Each end of a wafer scrubber's cabinet frame has two posts, tied together by one of these rails near the floor and another at waist height.

- Clear distance between the posts: 807.5. Positions below count from its middle.
- Skin panels hang on clips that lie on top of the rail, on its centre line. The clips are 25 wide, with 5.5 holes at 307.5 and 383.5 to each side.
- At the right end, the upper rail also carries two legs of a deck, 31.75 square, at 187.5 to the front and 262.5 to the back. Allow for 300 N from a person leaning on the deck.
- Cleanroom, wiped with alcohol and water.
- One part should serve both ends and both heights. The need is 160 a year.

One part has to fit four places, so its four holes lie evenly about the middle. The rail can go into the welding jig either way round, at either end and either height.

I use S235 square tube, 31.75 x 3, sawn square to 807.5. The worst load is the deck's. If all 300 N stood at mid-span on free ends, the stress would be 300 x 807.5 / 4 / 2800 = 22 MPa, and the sag 300 x 807.5³ / (48 x 210 000 x 44 500) = 0.35 mm. The other three rails carry less, but a second section would save little and add a stock size.

The panel screws go into M5 threads in the top wall, 3.75 turns in 3 mm, so no nuts are needed inside a closed tube. The outer holes are 20.25 from the posts, which leaves 7.75 beside a clip.

The threads are masked when the welded frame is powder coated.

The model, in OpenSCAD:

```openscad
// End rail.

$fn = 96;

TUBE = 31.75;
TUBE_WALL = 3;
TUBE_CORNER = 1.5;
DEPTH = 915;
MID_Y = DEPTH / 2;
INSET = 22;
CROSS_L = DEPTH - 2 * (INSET + TUBE);
CLIP_Y = [74, 150, DEPTH - 150, DEPTH - 74];
CLIP_D = 5;

module rounded_square(size, radius) {
    offset(r = radius)
        square(size - 2 * radius, center = true);
}

// Square tube along Y, centred on the origin
module square_tube(length) {
    rotate([90, 0, 0])
        linear_extrude(height = length, center = true)
            difference() {
                rounded_square(TUBE, TUBE_WALL + TUBE_CORNER);
                rounded_square(TUBE - 2 * TUBE_WALL, TUBE_CORNER);
            }
}

difference() {
    square_tube(CROSS_L);

    // Clip holes, through the top wall only
    for (y = CLIP_Y)
        translate([0, y - MID_Y, 0])
            cylinder(d = CLIP_D, h = TUBE);
}
```
